Needed: 12,000 shafts a year for a small drone motor whose outer shell turns. The shaft joins the shell's cap to two ball bearings.

Heights are from the lower bearing's lower face.

- Bearings: bore 2 mm, at 0 to 2.5 and 7.5 to 10 mm. A 0.2 mm shim washer lies on the outer face of each.
- Cap: a blind 2.00 mm bore opens downward at 13 mm and is 4.2 mm deep at full size. The shaft must stay in it for good.
- Below the lower washer a DIN 6799 clip of size 1.5, 0.4 mm thick, keeps the rotor from lifting out. There are 2 mm of free depth under the bearing.

Thrust pulls upward with 2 N. Drive torque passes through the cap and doesn't reach the shaft. Speed goes up to 37,700 rpm, and blades do strike things. Air is dusty, sometimes damp.

With no torque to carry, the shaft has to stay straight and true. It is 420 stainless, which hardens and resists damp. It is turned from 3 mm bar, then hardened and ground. Heading the collar from wire would save only about 0.5 g of steel a shaft, 6 kg a year. That doesn't pay for the dies, and each blank would still have to be clamped and turned.

The journal is 1.99 mm, so it slides into the bearings. The 3 mm collar runs from 10.2 to 13 mm: its lower face rests on the upper washer and its upper face stops the cap. That one length sets the rotor's height.

Above it, 3.8 mm of shaft at 2.02 mm is pressed into the cap with 0.02 mm of interference, and ends short of the bore's floor.

The clip's groove is 1.5 mm in diameter and 0.5 mm wide, and starts right under the lower washer. Thrust there gives only 2 N / 1.77 mm² = 1.1 MPa. The shaft ends 1.5 mm below the bearing, inside the free depth.

CAD program (CadQuery, mm):

```python
"""Motor shaft."""

import cadquery as cq

CAN_Z = 2.9
CAN_H = 8.1
STATOR_H = 6
STATOR_Z = 4
TUBE_TOP = STATOR_Z + STATOR_H
CAP_Z = CAN_Z + CAN_H
CAP_CEILING = 2
SHAFT_D = 2
COLLAR_D = 3
SHAFT_GRIP = 3.8
SHAFT_TAIL = 1.5
JOURNAL_D = 1.99  # slides into the bearings
GROOVE_D = 1.5
GROOVE_W = 0.5
SHIM_T = 0.2
PRESS = 0.02


def turned(points):
    """Revolves an (r, z) outline about z."""
    return cq.Workplane("XZ").polyline(points).close().revolve(360, (0, 0, 0), (0, 1, 0))


def tube(outside, bore, height):
    return cq.Workplane("XY").circle(outside / 2).circle(bore / 2).extrude(height)


COLLAR_FROM, COLLAR_TO = TUBE_TOP + SHIM_T, CAP_Z + CAP_CEILING
GROOVE_TOP = -SHIM_T

r, grip, top = JOURNAL_D / 2, (SHAFT_D + PRESS) / 2, COLLAR_TO + SHAFT_GRIP
shaft = turned([(0, -SHAFT_TAIL), (r - 0.15, -SHAFT_TAIL), (r, 0.15 - SHAFT_TAIL), (r, COLLAR_FROM), (COLLAR_D / 2, COLLAR_FROM),
                (COLLAR_D / 2, COLLAR_TO), (grip, COLLAR_TO), (grip, top - 0.3), (grip - 0.2, top), (0, top)])
shaft = shaft.cut(tube(COLLAR_D, GROOVE_D, GROOVE_W).translate((0, 0, GROOVE_TOP - GROOVE_W)))

result = shaft
```
